Rear half of the 141 mm handle of a phone gimbal. Datum: handle axis, z up from the heel, y rearward.

- Meets the front half near y = 0; outside radius 17.25 at the heel, 18 at the top, which rises rearward at 11.5°. Front bosses for 2 mm screws: x ±10.7, z 131.
- Holds a 14 x 12 tube centred on y 7, z 8 to 129.5, against 15 N lengthwise.
- Passes a sliding hub of radius 15.6, and stops its ring at z 9.8.
- Seats the head that the tube carries: its flat back lies 2.7 below the slanted top and parallel to it.
- Grips the foot of the coiled cable in the tube, at y 7, z 6.2.
- Bottom plate: rim radius 15.7 resting at z 1.3; 1.7 mm screw at y 13.1.
- Feet 11 wide, 6 high at 30° and 150° from x; their legs spread 72° and bear on the shell.
- Trigger 10 x 12 at z 116, flange stopping at y 17.5; switch board 10 x 23 x 0.8 on the tube's back.
- Rubber panel bedded at radius 17, z 10 to 97, y over 4.
- Locks an 8 mm wide lug near z 133.
- Middle finger rests below the trigger.
- 300,000 a year.

Ribs, window, pocket and finger rest all face along y, so one PC-ABS moulding drawn that way can carry them. Only the hole for the bottom plate's screw and the notches for the feet need a draw along z: a slide under the heel carries the hole's core pin and shapes the notches, whose sloping roofs would lock in a mould drawn along y. The bore is 15.8 in radius, 0.2 clear of the hub, which leaves a 1.45 mm wall at the heel and 1.2 under the rubber panel.

The back swells to 26 mm from the axis at z 104.5, for the middle finger. Two ribs bed the tube, a block under its foot and a hook over its rim hold it lengthwise, and two cheeks 14.1 apart hold its sides at the top. Two more at its foot stand 0.7 clear of its rounded corners, and stop the hub. Two posts press the switch board against it.

The screws enter from behind through cored posts, with their heads deep inside at y 1.5. A 0.95 mm lip aligns the seam, but only from z 45 up, because the tapering front wall gets too thin outside it lower down. The notches for the feet have roofs sloped at 18° to meet the spread legs. The lug's pocket is 8.2 wide.

The part in CadQuery (millimetres):

```python
"""Rear shell."""

from math import cos, radians, sin, tan
import cadquery as cq

DRAFT = 1
WALL = 1.5
GAP = 0.2
PILOT = 1.35
HANDLE_L, HEEL_R, TOP_R, LEAN = 141, 17.25, 18, 11.5
BORE_R = 15.8
LIP_T = 0.95
LIP_H = 1.25
LIP_Z = 45
BULGE = [(96, 16), (98, 17.5), (100, 21), (102, 24.5), (104.5, 26), (108, 25), (112, 23.5), (118, 22.5), (124, 21.5), (131, 20.5), (138, 19), (146, 17)]  # height, depth
GRIP_Z = (10, 97)
GRIP_Y = 4
GRIP_BED = 17
POSTS = [(x, 131) for x in (-10.7, 10.7)]  # x, z of the shell screws
TRIGGER_W = 10
TRIGGER_L = 12
TRIGGER_SEAT = 17.5
TRIGGER_BOARD = (10, 23, 0.8)
TRIGGER_PEGS = (-9.4, 9.4)
LOCK_W, LOCK_Z, LOCK_L, LOCK_FLOOR = 8, 133, 9.5, 17.6  # the pocket in which the folded arm locks
PAD_Z = 116
TUBES = [(14, 12, 4), (11, 9, 2.5), (8, 6, 1)]  # hard-drawn; width, depth, corner
TUBE_L = 121.5
ROD_Y = 7
ROD_Z = 8
WRIST_RISE = 5.1
WRIST_STOP = 5
LEG_ANGLES, FOOT_W, FOOT_H = (270, 30, 150), 11, 6
LEG_T = 3
LEG_R = 13.5
SPREAD = 72
HUB_RISE = 4.4
BASE_T = 2.6
LEDGE_R = 14.8
LEDGE_H = 1.3
BASE_SCREWS = [(-8.6, -9.9), (8.6, -9.9), (0, 13.1)]
PIVOT_OUT = FOOT_H - (LEG_T / 2 - (HEEL_R - LEG_R) * cos(radians(SPREAD))) / sin(radians(SPREAD))
HUB_STOP = PIVOT_OUT + HUB_RISE - GAP
RIM = cq.Location((0, 0, HANDLE_L), (1, 0, 0), LEAN)
BACK = cq.Location((0, 0, PAD_Z), (1, 0, 0), -90)
WRIST_Z = ROD_Z + TUBE_L + WRIST_RISE
HEAD_BACK = (WRIST_Z - HANDLE_L) * cos(radians(LEAN)) - ROD_Y * sin(radians(LEAN)) + WRIST_STOP  # from the rim
HEAD_SEAT = RIM * cq.Location((0, 0, HEAD_BACK))
FLIP = cq.Location((0, 0, 0), (1, 0, 0), 180)


def boss(at, d, h, taper=DRAFT):
    """A round boss or cored hole that narrows away from its root; a negative h points down."""
    if taper:
        solid = cq.Solid.makeCone(d / 2, d / 2 - abs(h) * tan(radians(taper)), abs(h))
    else:
        solid = cq.Solid.makeCylinder(d / 2, abs(h))
    return cq.Workplane(obj=solid.moved(at * FLIP if h < 0 else at))


def block(at, w, l, h, r=0, taper=DRAFT):
    """The same with a rectangular plan and corners of radius r."""
    # drawn from its wide end, which is the far one if the taper is negative
    widens = taper < 0
    grow = abs(h) * tan(radians(-taper)) if widens else 0
    plan = cq.Sketch().rect(w + 2 * grow, l + 2 * grow)
    if r:
        plan = plan.vertices().fillet(r + grow)
    prism = cq.Workplane("XY").placeSketch(plan).extrude(abs(h), taper=abs(taper))
    if widens:
        at = at * cq.Location((0, 0, h))
    if widens != (h < 0):
        at = at * FLIP
    return cq.Workplane(obj=prism.val().moved(at))


def oval(z, a, b, fullness):
    """A section with half axes a and b: 0.55 is an ellipse, 1 nearly square."""
    edges = []
    for x, y in ((1, 1), (-1, 1), (-1, -1), (1, -1)):
        quarter = [(x * a, 0), (x * a, y * b * fullness), (x * a * fullness, y * b), (0, y * b)]
        edges.append(cq.Edge.makeBezier([cq.Vector(px, py, z) for px, py in quarter[:: x * y]]))
    return cq.Wire.assembleEdges(edges)


def bulge(wall=0):
    """The swelling of the handle's back, which carries the trigger and rests on the middle finger."""
    half, start = TOP_R - 0.7 - wall, BULGE[0][1]
    shift = lambda z: wall * min(max((106 - z) / 4, 0), 1)
    sections = [oval(z + shift(z), half, deep - wall, 0.53 + 0.018 * (deep - start)) for z, deep in BULGE]
    return cq.Workplane(obj=cq.Solid.makeLoft(sections))


def grip_outline(grow=0):
    low, high = GRIP_Z[0] - grow, GRIP_Z[1] + grow
    return (
        cq.Workplane("YZ")
        .polyline([(GRIP_Y - grow, low), (30, low), (30, high), (GRIP_Y - grow, high)])
        .close()
        .extrude(30, both=True)
        .edges("|X")
        .edges("<Y")
        .fillet(9 + grow)
    )


def handle_room(into=0):
    """The inside of the rear shell, grown into its wall."""
    return boss(cq.Location((0, 0, LEDGE_H)), 2 * (BORE_R + into), 150, taper=0).union(bulge(1.8 - into))


tube_w, tube_back, tube_top = TUBES[0][0], ROD_Y + TUBES[0][1] / 2, ROD_Z + TUBE_L
inward = lambda x, z, y=BORE_R + 1: cq.Location((x, y, z), (1, 0, 0), 90)
origin = cq.Location((0, 0, 0))

# the handle's cone, a little longer than the handle
shell = cq.Workplane(obj=cq.Solid.makeCone(HEEL_R, HEEL_R + (TOP_R - HEEL_R) * 150 / HANDLE_L, 150))
shell = shell.faces("<Z").edges().fillet(1)
shell = shell.cut(grip_outline(0.1).cut(boss(origin, 2 * GRIP_BED, HANDLE_L, 0)))  # recess for the grip
shell = shell.union(bulge())
shell = shell.intersect(cq.Workplane("XZ").rect(80, 400).extrude(-40))

# lip along the seam
lip = boss(cq.Location((0, 0, LIP_Z)), 2 * (BORE_R + LIP_T), HANDLE_L - LIP_Z - 2, taper=0)
lip = lip.intersect(block(inward(0, 75, 0), 40, 150, LIP_H, taper=0))
shell = shell.union(lip).cut(handle_room())
shell = shell.cut(boss(origin, 2 * LEDGE_R, LEDGE_H, 0))  # the base lies on this ledge

fittings = cq.Workplane("XY")
for z in (ROD_Z + 12, ROD_Z + TUBE_L / 2):  # bed for the rod
    fittings = fittings.union(block(inward(0, z), 10, 1.2, BORE_R + 1 - tube_back))
for z, w, h in ((tube_top + 6, 1.5, 15.4), (tube_top + 1, 6, 1.6)):  # seat for the head and hooks over the rod's rim
    fittings = fittings.union(block(inward(0, z, 22), w, h, 22.7 - tube_back, taper=0.6))
for side in (-1, 1):
    fittings = fittings.union(block(inward(side * (tube_w / 2 + 0.2), tube_top + 0.2, 22), 2, 3, 25 - ROD_Y, taper=0.6))
fittings = fittings.cut(block(inward(0, tube_top - 4.7, tube_back), tube_w + 0.1, 10, 12, taper=-0.6))
fittings = fittings.cut(block(HEAD_SEAT, 50, 50, 10, taper=0))
for side in (-1, 1):  # cheeks clear of the rod's foot, which stop the hub
    fittings = fittings.union(block(inward(side * (tube_w / 2 + 0.8), HUB_STOP - 1.95), 1.6, 4, 5.4, taper=0.6))
fittings = fittings.union(block(inward(0, ROD_Z - 1.8), 4, 2, BORE_R + 2.2 - ROD_Y, taper=0.6))  # a fork grips the coiled cable's foot
fittings = fittings.cut(block(inward(0, ROD_Z - 1.8, ROD_Y + 0.6), 0.9, 3, 2, taper=-2))
for x, z in POSTS:
    fittings = fittings.union(boss(inward(x, z, 22), 7.5, 22, taper=0.6))
trigger_seat = BACK * cq.Location((0, 0, TRIGGER_SEAT))
fittings = fittings.union(block(trigger_seat, TRIGGER_W + 3, TRIGGER_L + 3, 8, 4.5, taper=-DRAFT))  # seat for the trigger's flange
fittings = fittings.union(block(trigger_seat, 3, 2 * TRIGGER_PEGS[1], 8, taper=-DRAFT))
for y in TRIGGER_PEGS:  # posts hold the trigger's board against the rod
    fittings = fittings.union(boss(BACK * cq.Location((0, y, 26)), 3.2, tube_back + TRIGGER_BOARD[2] - 26))
    fittings = fittings.union(boss(BACK * cq.Location((0, y, tube_back + TRIGGER_BOARD[2])), 1.5, 0.1 - TRIGGER_BOARD[2], taper=0))
fittings = fittings.union(block(inward(0, LOCK_Z, 22), LOCK_W + 3.2, LOCK_L + 2.8, 22 + WALL - LOCK_FLOOR, 2))
fittings = fittings.union(block(inward(0, tube_top - 2.2, 22), 1.4, 2, 21 - tube_back, taper=0.6))  # ties the upper post to the head's seat
shell = shell.union(fittings.intersect(handle_room(0.6)))

shell = shell.cut(block(inward(0, LOCK_Z, LOCK_FLOOR), LOCK_W + 0.2, LOCK_L, -6, 0.5, -DRAFT))

# a block on the wall that takes the base's screw and stops the rod's foot
x, y = BASE_SCREWS[2]
lug = block(inward(x, (BASE_T + ROD_Z) / 2), 4.4, ROD_Z - BASE_T + 0.1, BORE_R + 3.1 - y, taper=0.6)
lug = lug.intersect(boss(cq.Location((0, 0, BASE_T)), 2 * BORE_R + 1, ROD_Z - BASE_T, 0))
shell = shell.union(lug).cut(boss(cq.Location((x, y, BASE_T)), PILOT, ROD_Z - BASE_T, 0))

for x, z in POSTS:
    shell = shell.cut(boss(inward(x, z, 22), 4.6, 22 - WALL, 0.6))
    shell = shell.cut(boss(inward(x, z, WALL), 2.2, WALL, 0))
shell = shell.cut(block(trigger_seat, TRIGGER_W + 0.4, TRIGGER_L + 0.4, 10, 3.2, -DRAFT))
shell = shell.cut(block(RIM, 80, 80, 20, taper=0))

# the notches in which the tripod's feet lie; the spread legs bear on their sloping roofs
for a in LEG_ANGLES:
    turn = cq.Location((0, 0, 0), (0, 0, 1), a)
    notch = block(turn * cq.Location((HEEL_R, 0, 0)), 8, FOOT_W + 0.5, FOOT_H + 2)
    roof = block(turn * cq.Location((HEEL_R, 0, FOOT_H), (0, 1, 0), 90 - SPREAD), 10, FOOT_W + 1, 5, taper=0)
    shell = shell.cut(notch.cut(roof))

result = shell
```
